Holds two smooth 4 mm proximity switches, upright, on the end of a small gripper.
- Datum: midway between two M1.6 threads, 6.8 mm apart across the gripper's flat end face, which is 15.8 mm wide and runs from 4.8 mm below the datum to 7.2 mm above.
- Front switch axis: 3.3 mm from the face, 3.4 mm to the front. Rear switch axis: 3.8 mm from the face, 3.4 mm to the rear. They sense moving screw heads below.
- The two positions differ, so the bracket must not go on upside down. The face has a hole for this, 1.8 mm wide and 1.2 mm deep, 2.4 mm above the datum.
- M1.6 × 2.5 screws with low heads, 2.8 × 0.5 mm.
- The user sets each switch's height by hand, then locks both.
- Stand-out at most 8 mm.
- 3,000 a year; indoor, dry.

The switches need a clamp that bends many times without cracking, which suits moulded acetal. The body is 14.8 mm wide, 7.7 mm high and stands out 6.7 mm.

Two 4 mm bores are joined by a 1 mm slit, so the outer wall becomes a strap. A single 1.4 mm screw through its middle pulls it onto both switches. The screw runs free in the strap and forms its thread in the solid part behind the slit.

The fixing screws sit behind the bores and are reached through the strap before the switches go in. Their seats are 0.7 mm thick, so the 0.5 mm heads end 0.1 mm short of the front switch.

A 1.5 mm peg on the back enters the face's hole, and lets the bracket on only one way up.

The mould's halves each core half of the bores and slit. One slide forms the outer face and the screw holes, another the back and peg.

The part in build123d (millimetres):

```python
"""Sensor bracket. Two switch bores, joined by a slit; one screw bends the acetal strap onto both switches."""

from build123d import *

EDGE = 0.2  # broken edges
DRAFT = 0.5  # degrees, on moulded pieces
SCREW_CLEAR = 1.8
BRACKET_T, BRACKET_W, BRACKET_H, BRACKET_EDGE = 6.7, 14.8, 7.7, 0.4
SENSOR_D, SENSOR_X, SENSOR_Y = 4.0, -3.8, 3.4  # for 4 mm inductive switches; the strap springs up to 0.1 either way
FRONT_SENSOR_X = -3.3  # over the front jaw's screw head when open; the rear switch lies further out, over the rear jaw's when closed
SLIT_W, SLIT_BLEND = 1.0, 1.0
BRACKET_FLANGE = 0.7
BRACKET_HEAD_CLEAR = 3.0
PEG_D = 1.5
PEG_L = 1.0
PEG_Z = 2.4
CLAMP_PILOT, CLAMP_CLEAR, CLAMP_SEAT_D, CLAMP_SEAT = 1.1, 1.6, 2.7, 0.2
UP = (Align.CENTER, Align.CENTER, Align.MIN)


def side(x, y=0.0, z=0.0, way=1):
    """The plane through that point which looks along +x or -x."""
    return Plane((x, y, z), z_dir=(way, 0, 0))


def switch_seats():
    """Both bores and the slit between them, seen from above."""
    with BuildSketch(mode=Mode.PRIVATE) as seats:
        with Locations((SENSOR_X, 0)):
            Rectangle(SLIT_W, 2 * SENSOR_Y)
        with Locations((FRONT_SENSOR_X, -SENSOR_Y), (SENSOR_X, SENSOR_Y)):
            Circle(SENSOR_D / 2)
        fillet(seats.vertices().filter_by(lambda corner: abs(corner.Y) < SENSOR_Y - SLIT_W), SLIT_BLEND)
    return seats.sketch


with BuildPart() as bracket:
    Box(BRACKET_T, BRACKET_W, BRACKET_H, align=(Align.MAX, Align.CENTER, Align.CENTER))
    draft(bracket.faces().filter_by(Axis.Y), Plane.XY.offset(BRACKET_H / 2), -DRAFT)
    chamfer(bracket.edges() - bracket.faces().sort_by(Axis.X)[-1].edges(), BRACKET_EDGE)
    extrude(switch_seats(), amount=BRACKET_H / 2, both=True, mode=Mode.SUBTRACT)

    # Fixing screws behind the bores, reached through the strap
    with Locations(*[side(-BRACKET_T, y, 0, -1) for y in (SENSOR_Y, -SENSOR_Y)]):
        CounterBoreHole(SCREW_CLEAR / 2, BRACKET_HEAD_CLEAR / 2, BRACKET_T - BRACKET_FLANGE)

    # Clamp screw: clear in the strap, forms its thread behind the slit
    with Locations(side(-BRACKET_T, way=-1)):
        CounterBoreHole(CLAMP_CLEAR / 2, CLAMP_SEAT_D / 2, CLAMP_SEAT, BRACKET_T + SENSOR_X)
        Hole(CLAMP_PILOT / 2)

    # Peg on the back
    with Locations(side(0, 0, PEG_Z)):
        Cylinder(PEG_D / 2, PEG_L, align=UP)
    chamfer(bracket.edges().group_by(Axis.X)[-1], EDGE)

result = bracket.part
```
